This arm joins the shoulder of a 30 kg palletizing robot to its elbow; 300 are needed a year, for dusty halls. Measured along the arm from the shoulder axis, and along the axes from the robot's middle plane (level w), it meets the shoulder reducer's output at w = 143 (160 mm pilot, eighteen M10 on a 132 circle), the elbow reducer's output at 745 mm and w = 112 (128 mm pilot, twelve M10 on 100), and behind that, at w = 135, a stub shaft (118 mm flange, 36 mm pilot, six M8 on 64), while the turret's face at w = 86, the forearm's at w = 93, a link's eye at w = 217 and the crank that turns on the stub limit its room. The crank's hub begins at w = 176, and its finger reaches down to w = 160, 82 mm from the elbow axis. An emergency stop brings 3,060 N m at the shoulder, the load hangs in the plane w = 0 and so twists the arm, and the arm must offer stops to the turret and hold two 24 mm stop pins for the forearm. It also carries two conduit supports (two M6 each, 44 mm apart), an earth lead on an M5 screw and a grease outlet for each reducer, and takes an 8 mm gauge pin at each joint.

The load hangs well to one side, so the arm must resist twist as well as bending. That calls for a closed box. I cast it hollow in ductile iron, which is more than twice as stiff as aluminium; its extra mass lies near the shoulder, where it costs least. At 300 a year sand moulds suit, with 1.2 degrees of draft. The head's flange and the two stop lugs stand out on the turret's side of the parting at w = 150 and would lock in the sand, so each needs an outside core.

The side walls are about 6 to 7 mm thick, and the box is up to 102 mm deep along the axes. Two 50 mm core holes are bored for press-in plugs. Both reducer seats are cut from the same side, so that the two axes come out parallel.

In an emergency stop each of the shoulder's eighteen screws carries 3,060 / (0.066 x 18) = 2.6 kN by friction. The elbow's screws come through from the other side, with their heads sunk 10.5 mm under the stub's flange. The turret's stops meet two lugs cast on the hub's rim.

The model, in CadQuery:

```python
"""Lower arm."""

import math
import cadquery as cq

SHOULDER_X, SHOULDER_Z = 190, 505
LOWER_ARM = 745
GAUGE_PIN, GAUGE_ARMS = 8, 150  # shoulder and elbow are each zeroed with a pin through two reamed holes, one of them in this arm; the elbow at 150 degrees between the arms
DRAFT = 1.2
STOCK = 2.5  # on machined faces
LEAD = 0.5  # lead-in at seats
ZERO_BLOCK_X = 206
SHOULDER_GAUGE_Z = 629  # the gauge pin's height above the floor; it goes through a block on the turret into this arm, held upright
HUB_R, HEAD_R, HEAD_FLANGE_R = 110, 76, 85
ARM_PARTING, ARM_BACK_W, ARM_RIM_W, ARM_OUT_W, ARM_WAIST_W, ARM_WALL = 150, 110, 172, 212, 132, 6
ARM_PLAN = [(0, 0, HUB_R), (300, -655, -600), (520, -253, -200), (LOWER_ARM, 0, HEAD_R), (452, 57, 40)]
ARM_SIDE = [(-130, ARM_BACK_W), (105, ARM_BACK_W, 80), (190, ARM_WAIST_W, 80), (345, ARM_WAIST_W, 40), (405, ARM_BACK_W, 40), (850, ARM_BACK_W),
            (850, ARM_RIM_W), (690, ARM_RIM_W, 40), (540, 184, 20), (452, ARM_OUT_W, 12), (78, ARM_OUT_W, 12), (5, ARM_RIM_W, 20), (-130, ARM_RIM_W)]
HUB_POCKET, HUB_FLOOR_W = [(0, 0, 99), (166, -18, 20), (152, 58, 28)], 167
HEAD_POCKET, HEAD_FLOOR_W = [(LOWER_ARM, 0, 66), (603, 69, 10), (603, -39, 10)], 130
SHOULDER_FACE_W, ELBOW_FACE_W, STUB_W = 143, 112, 135
CORE_HOLES = [(235, 20, ARM_WAIST_W), (535, 10, ARM_BACK_W)]
WAY_D = 50
ARM_SUPPORTS = [(325, 28, ARM_WAIST_W - 10, -45), (450, 30, ARM_BACK_W - 10, 10)]  # for the conduit on the back face: x, y, w, angle
ARM_EARTH, ARM_EARTH_W = (312, -40), 122
HUB_PORT_W, HEAD_PORT_W, HUB_SUMP_W = 153, 119.5, 158  # grease outlets, on the reducers' output side
FORWARD_LUG, LUG_W, LUG_BACK_W = [(-44, -92), (-44, -133), (-16, -135), (-6, -100)], 137, 89
BACK_LUG = [(16, 104), (49.5, 137.5), (68, 121), (72, 86)]
ELBOW_STOPS, ELBOW_STOP_W = [(594, 34), (610, -18)], 96  # met by the forearm's tail and heel, 2 and 5 degrees past the range
ARM_DRAINS = [(158, -28), (642, -42), (620, 52)]  # in the pockets' corners
TAIL_GAUGE = (-144, -2)
SLIP = 0.04
STUB_FLANGE, STUB_PILOT, STUB_SCREW_CIRCLE = (118, 10), (36, 5), 64

SHOULDER_REDUCER = dict(flange=221, body=186, output=160, out_circle=132, out_screw=10, out_count=18, face_ring=148, sump=88)  # cycloidal, size 125N
ELBOW_REDUCER = dict(output=128, out_circle=100, out_screw=10, out_count=12, face_ring=70, sump=64)  # cycloidal, size 60N
PILOT_DEPTH = 3
SUMP_DEPTH = 2.5
DOWEL, OUTPUT_TURN = (6, 18), 10  # one clocks each reducer's output; the shoulder's is turned 10 degrees, so that its screws clear the grease drilling
O_RING = 2.5
SQUEEZED = 0.8
RING_GROOVE = 3
ELBOW_SUNK = (6, 10.5)  # heads of the elbow's case and output screws
STOP_SLEEVE = (24, 34, 22)
ELBOW_PIN = 46
PLUG_THREAD = (10, 1, 8)
SUPPORT_SCREWS = 44
METRIC = {3: (0.5, 3.4, 5.5, 2.5), 4: (0.7, 4.5, 7, 3), 5: (0.8, 5.5, 8.5, 4), 6: (1, 6.6, 10, 5), 8: (1.25, 9, 13, 6), 10: (1.5, 11, 16, 8), 12: (1.75, 13.5, 18, 10)}
DRILL_POINT, REAM_SHORT = 140, 0.5  # a reamer stops short of the drill's cone


def polar(radius, angle, about=(0, 0)):
    return about[0] + radius * math.cos(math.radians(angle)), about[1] + radius * math.sin(math.radians(angle))


def circle_of(diameter, count, start=0.0, about=(0, 0)):
    return [polar(diameter / 2, start + 360 * k / count, about) for k in range(count)]


def screws_of(diameter, count, turn=0.0, about=(0, 0)):
    """A reducer's ring of screws; its dowel stands between two of them, at the angle "turn"."""
    return circle_of(diameter, count, turn + 180 / count, about)


def support_screws(x, y, angle):
    return circle_of(SUPPORT_SCREWS, 2, angle, (x, y))


SHOULDER_GAUGE = (SHOULDER_GAUGE_Z - SHOULDER_Z, SHOULDER_X - ZERO_BLOCK_X)
ELBOW_GAUGE = polar(math.hypot(*TAIL_GAUGE), math.degrees(math.atan2(*TAIL_GAUGE[::-1])) + GAUGE_ARMS - 180, (LOWER_ARM, 0))
WAYS = {"+Y": (0, 1, 0), "+Z": (0, 0, 1), "-Z": (0, 0, -1)}


def outline(circles, inset=0.0, z=0.0):
    """Arcs and tangents, anticlockwise round circles (x, y, r); a negative r is a hollow of the outline."""
    circles = [(x, y, r - inset) for x, y, r in circles]
    if len(circles) == 1:
        x, y, r = circles[0]
        return cq.Workplane("XY", origin=(x, y, z)).circle(r)

    def on(circle, angle):
        x, y, r = circle
        return x + r * math.cos(angle), y + r * math.sin(angle)

    pairs = list(zip(circles, circles[1:] + circles[:1]))
    normals = [math.atan2(by - ay, bx - ax) - math.acos((ra - rb) / math.hypot(bx - ax, by - ay)) for (ax, ay, ra), (bx, by, rb) in pairs]
    path = cq.Workplane("XY", origin=(0, 0, z)).moveTo(*on(circles[0], normals[0]))
    for (_, b), first, second in zip(pairs, normals, normals[1:] + normals[:1]):
        sweep = (second - first) % math.tau if b[2] > 0 else -((first - second) % math.tau)
        path = path.lineTo(*on(b, first)).threePointArc(on(b, first + sweep / 2), on(b, first + sweep))
    return path.close()


def rounded(points, radius=5.0):
    """The circles that round a polygon's corners; a third number is that corner's own radius."""
    if sum(a[0] * b[1] - b[0] * a[1] for a, b in zip(points, points[1:] + points[:1])) < 0:
        points = points[::-1]
    circles = []
    for before, corner, after in zip(points[-1:] + points[:-1], points, points[1:] + points[:1]):
        here, r = cq.Vector(*corner[:2]), corner[2] if len(corner) > 2 else radius
        back, on = (cq.Vector(*before[:2]) - here).normalized(), (cq.Vector(*after[:2]) - here).normalized()
        centre = here + (back + on).normalized() * (r / math.sin(math.acos(back.dot(on)) / 2))
        circles.append((centre.x, centre.y, math.copysign(r, on.cross(back).z)))
    return circles


def prism(circles, start, end, draft=DRAFT, edge=0.0, inset=0.0):
    """The outline drawn from one level to another, narrowing by the draft, with its far edge rounded."""
    first = outline(circles, inset, start)
    if draft:
        last = outline(circles, inset + abs(end - start) * math.tan(math.radians(draft)), end)
        solid = cq.Workplane(obj=cq.Solid.makeLoft([first.val(), last.val()], True))
    else:
        solid = first.extrude(end - start)
    return solid.faces(">Z" if end > start else "<Z").edges().fillet(edge) if edge else solid


def parted(circles, low, parting, high, edge=0.0):
    """The outline with draft both ways from the mould's parting."""
    return prism(circles, parting, low, DRAFT, edge).union(prism(circles, parting, high, DRAFT, edge))


def profile(points, plane, radius=3.0, half=500):
    """A side view, drawn right across the piece."""
    return cq.Workplane(obj=prism(rounded(points, radius), -half, half, 0).val().moved(cq.Plane.named(plane).location))


def blended(body, radius):
    """The body with its sharp edges rounded."""
    faces = [(face, face.Edges()) for face in body.faces().vals()]

    def sharp(edge):
        middle = edge.positionAt(0.5)
        normals = [face.normalAt(middle) for face, edges in faces if any(edge.isSame(other) for other in edges)]
        return normals[0].dot(normals[-1]) < 0.94

    return body.edges().filter(sharp).fillet(radius)


def rod(diameter, low, high, at=(0, 0)):
    return cq.Workplane("XY", origin=(*at, low)).circle(diameter / 2).extrude(high - low)


def spun(points):
    """A section (radius, z) turned about Z."""
    return cq.Workplane("XZ").polyline(points).close().revolve(360, (0, 0, 0), (0, 1, 0))


def facing(way, at, level):
    """A plane at a point given by its two other coordinates, in the order X, Y, Z, and its level on the way's axis."""
    first, second = at
    origin = (first, level, second) if way[1] == "Y" else (first, second, level)
    return cq.Plane(origin, (1, 0, 0), WAYS[way])


def seat(way, at, level, d, depth=STOCK + 1, fit=False):
    """A round face or bore, from its floor at "level" outward."""
    r = d / 2
    wall = [(r, depth - LEAD), (r + LEAD, depth)] if fit else [(r, depth)]
    tool = spun([(0, 0), (r, 0), *wall, (0, depth)])
    return cq.Workplane(obj=tool.val().moved(facing(way, at, level).location))


def holes(way, points, level, d, depth, thread=0, sunk=(), reamed=False, fine=0):
    """Holes from the face at "level"; with "thread" they are tapped so deep, "sunk" is a counterbore (d, depth), "fine" a fine pitch."""
    drill = d
    if reamed:
        drill = round(d) - (0.5 if d > 13 else 0.2)
    elif thread:
        drill = round(d - (fine or METRIC[d][0]) + 0.01, 1)
    r, core = d / 2, drill / 2
    point = core / math.tan(math.radians(DRILL_POINT / 2))
    wall = [(sunk[0] / 2, 0.8), (sunk[0] / 2, -sunk[1]), (r, -sunk[1])] if sunk else [(r, 0.8)]
    wide = depth - REAM_SHORT if reamed else thread
    wall += [(r, -wide), (core, -wide)] if wide else []
    tool = spun([(0, 0.8), *wall, (core, -depth), (0, -depth - point)]).val()
    return cq.Workplane("XY").newObject([tool.moved(facing(way, at, level).location) for at in points])


def tapped(way, points, level, d, thread):
    return holes(way, points, level, d, thread + math.ceil(2 * METRIC[d][0]), thread)


def cleared(way, points, level, d, depth, sunk):
    return holes(way, points, level, METRIC[d][1], depth, sunk=(math.ceil(METRIC[d][2] + 0.5), sunk))


def grease_port(way, at, level, depth, plug=PLUG_THREAD):
    return holes(way, [at], level, plug[0], depth, min(plug[2] + 5, depth - 2), fine=plug[1])


def dowel_hole(way, circle, turn, level, about=(0, 0)):
    return holes(way, [polar(circle / 2, turn, about)], level, DOWEL[0], DOWEL[1] / 2 + REAM_SHORT, reamed=True)


def gauge_hole(way, at, level, depth):
    return holes(way, [at], level, GAUGE_PIN, depth, reamed=True)


def sump(at, face, drive):
    """A recess under a reducer's output, from which the old grease leaves."""
    return seat("-Z", at, face + SUMP_DEPTH, drive["sump"], SUMP_DEPTH)


def ring_groove(at, face, drive):
    """The groove for the O-ring under a reducer's output face."""
    radius, depth = (drive["face_ring"] + O_RING) / 2, SQUEEZED * O_RING
    return cq.Workplane("XY", origin=(*at, face)).circle(radius + RING_GROOVE / 2).circle(radius - RING_GROOVE / 2).extrude(depth)


def lower_arm_outside():
    head = (LOWER_ARM, 0)
    bevel = [(300, -655, 600), (-10, -170, 50), (0, -400, 50), (560, -400, 50), (520, -253, 200)]
    scoop = prism(rounded([(440, -22), (540, -36), (640, -47), (640, 76), (440, 88)]), ARM_OUT_W + 2, 160, 2)
    scoop = scoop.intersect(profile([(448, ARM_OUT_W + 1), (536, 175, 15), (660, 168), (660, 230), (448, 230)], "XZ"))
    head_flange = prism([(*head, HEAD_FLANGE_R)], 128, ELBOW_FACE_W - PILOT_DEPTH - STOCK).union(prism([(*head, HEAD_FLANGE_R)], 128, 129.5))
    forward_lug = parted(rounded(FORWARD_LUG, 3), LUG_BACK_W, ARM_BACK_W + 5, LUG_W, 2)
    forward_lug = forward_lug.cut(rod(SHOULDER_REDUCER["flange"] + 5, LUG_BACK_W - 1, ARM_BACK_W + 2))

    arm = (
        blended(parted(ARM_PLAN, ARM_BACK_W - 5, ARM_PARTING, ARM_OUT_W + 5).intersect(profile(ARM_SIDE, "XZ")), 3)
        .cut(prism(bevel, ARM_OUT_W - 17, ARM_OUT_W + 2, -61, inset=2))  # long bevel on the front edge
        .cut(prism(HUB_POCKET, ARM_OUT_W + 1, HUB_FLOOR_W, 2, 3, -1))
        .union(prism(rounded([(102, -62), (196, -36), (196, 92), (88, 96)], 8), HUB_FLOOR_W - 2, HUB_FLOOR_W + 5, 40))
        .cut(prism(HEAD_POCKET, ARM_OUT_W, HEAD_FLOOR_W, 2, 4, -2))
        .cut(scoop)
        .union(prism([(*head, STUB_FLANGE[0] / 2 + 1)], HEAD_FLOOR_W - 1, STUB_W + STOCK))
        .union(head_flange)
        .union(prism(rounded(BACK_LUG, 3), ARM_BACK_W + 1, LUG_W, edge=2))  # stop lugs
        .union(forward_lug)
    )
    for x, y, w, angle in ARM_SUPPORTS:  # bosses
        for at in support_screws(x, y, angle):
            arm = arm.union(prism([(*at, 12)], w + 14, w - STOCK))
    for at in ELBOW_STOPS:
        arm = arm.union(prism([(*at, 21)], ARM_BACK_W + 2, ELBOW_STOP_W - STOCK))
    return (
        arm.union(prism([(*SHOULDER_GAUGE, 12)], ARM_BACK_W + 8, ARM_BACK_W - 1))
        .union(prism([(*ARM_EARTH, 11)], ARM_WAIST_W + 2, ARM_EARTH_W - STOCK))
        .cut(prism([(0, 0, SHOULDER_REDUCER["body"] / 2 + 6)], ARM_BACK_W - 1, SHOULDER_FACE_W - PILOT_DEPTH - 2, 2, 2))  # recess for the reducer
    )


def lower_arm_room():
    """The hollow of the arm."""
    side = [(125, 122), (190, 138, 40), (348, 138, 40), (408, 116, 40), (574, 116), (574, 166), (534, 169), (446, 206), (200, 206), (196, 160), (125, 160)]
    room = (
        prism(ARM_PLAN, 100, 220, 0, inset=ARM_WALL + 1)
        .intersect(profile(side, "XZ", 4))
        .cut(profile([(-100, 165), (-48, 190), (-18, 207), (-18, 240), (-100, 240)], "YZ", half=900))
    )
    for x, y, _ in CORE_HOLES:
        room = room.union(prism([(x, y, WAY_D / 2 - 2)], ARM_PARTING, 85))
    return room.cut(rod(24, ARM_BACK_W, ARM_WAIST_W, SHOULDER_GAUGE))


def lower_arm_machining(arm):
    shoulder, elbow, hub, head = SHOULDER_REDUCER, ELBOW_REDUCER, (0, 0), (LOWER_ARM, 0)
    way_r = elbow["sump"] / 2 - 6

    # drain holes
    for at, w, depth in zip(ARM_DRAINS, (HUB_FLOOR_W + 5, HEAD_FLOOR_W, HEAD_FLOOR_W), (52, 22, 22)):
        arm = arm.cut(holes("+Z", [at], w, 8, depth))

    # shoulder reducer seat
    arm = (
        arm.cut(seat("-Z", hub, SHOULDER_FACE_W - PILOT_DEPTH, shoulder["body"] + 5))  # hub floor
        .cut(seat("-Z", hub, SHOULDER_FACE_W, shoulder["output"] + SLIP, PILOT_DEPTH, fit=True))
        .cut(seat("-Z", hub, HUB_SUMP_W, shoulder["sump"], HUB_SUMP_W - SHOULDER_FACE_W))  # sump
        .cut(ring_groove(hub, SHOULDER_FACE_W, shoulder))
        .cut(tapped("-Z", screws_of(shoulder["out_circle"], shoulder["out_count"], OUTPUT_TURN), SHOULDER_FACE_W, shoulder["out_screw"], 17))
        .cut(dowel_hole("-Z", shoulder["out_circle"], OUTPUT_TURN, SHOULDER_FACE_W))
        .cut(grease_port("+Y", (0, HUB_PORT_W), HUB_R, 15))
        .cut(holes("+Y", [(0, HUB_PORT_W)], HUB_R, 6, HUB_R + 2 - shoulder["sump"] / 2))  # grease drilling
    )

    # elbow reducer seat
    arm = (
        arm.cut(seat("-Z", head, ELBOW_FACE_W - PILOT_DEPTH, 2 * HEAD_FLANGE_R + 4))  # head face
        .cut(seat("-Z", head, ELBOW_FACE_W, elbow["output"] + SLIP, PILOT_DEPTH, fit=True))
        .cut(ring_groove(head, ELBOW_FACE_W, elbow))
        .cut(sump(head, ELBOW_FACE_W, elbow))
        .cut(dowel_hole("-Z", elbow["out_circle"], 0, ELBOW_FACE_W, head))
        .cut(holes("-Z", [(LOWER_ARM, way_r)], ELBOW_FACE_W + SUMP_DEPTH, 8, 7))  # grease way
        .cut(grease_port("+Y", (LOWER_ARM, HEAD_PORT_W), HEAD_FLANGE_R - 0.2, 15))
        .cut(holes("+Y", [(LOWER_ARM, HEAD_PORT_W)], HEAD_FLANGE_R - 0.2, 6, HEAD_FLANGE_R - way_r))  # grease drilling
    )

    arm = arm.cut(gauge_hole("-Z", SHOULDER_GAUGE, ARM_BACK_W - 1, 14)).cut(gauge_hole("-Z", ELBOW_GAUGE, ARM_BACK_W, 22))

    # core holes
    for x, y, w in CORE_HOLES:
        arm = arm.cut(seat("-Z", (x, y), w + 10, WAY_D, 10, fit=True))

    # boss faces and support screws
    for x, y, w, angle in ARM_SUPPORTS:
        for at in support_screws(x, y, angle):
            arm = arm.cut(seat("-Z", at, w, 28))
        arm = arm.cut(tapped("-Z", support_screws(x, y, angle), w, 6, 12))

    # earth face and screw
    arm = arm.cut(seat("-Z", ARM_EARTH, ARM_EARTH_W, 26)).cut(tapped("-Z", [ARM_EARTH], ARM_EARTH_W, 5, 9))

    # stop bosses and pins
    for at in ELBOW_STOPS:
        arm = arm.cut(seat("-Z", at, ELBOW_STOP_W, 46, 11))
    arm = arm.cut(holes("-Z", ELBOW_STOPS, ELBOW_STOP_W, STOP_SLEEVE[0], ELBOW_PIN - STOP_SLEEVE[2] + 2 * REAM_SHORT, reamed=True))

    # stub face, pilot and screws
    reducer_screws = screws_of(elbow["out_circle"], elbow["out_count"], 0, head)
    return (
        arm.cut(seat("+Z", head, STUB_W, STUB_FLANGE[0] + 3))
        .cut(seat("+Z", head, STUB_W - STUB_PILOT[1] - 1, STUB_PILOT[0], STUB_PILOT[1] + 1, fit=True))
        .cut(cleared("+Z", reducer_screws, STUB_W, elbow["out_screw"], STUB_W - ELBOW_FACE_W + 2, ELBOW_SUNK[1]))
        .cut(tapped("+Z", circle_of(STUB_SCREW_CIRCLE, 6, 0, head), STUB_W, 8, 13))
    )


result = lower_arm_machining(lower_arm_outside().cut(lower_arm_room()))
```
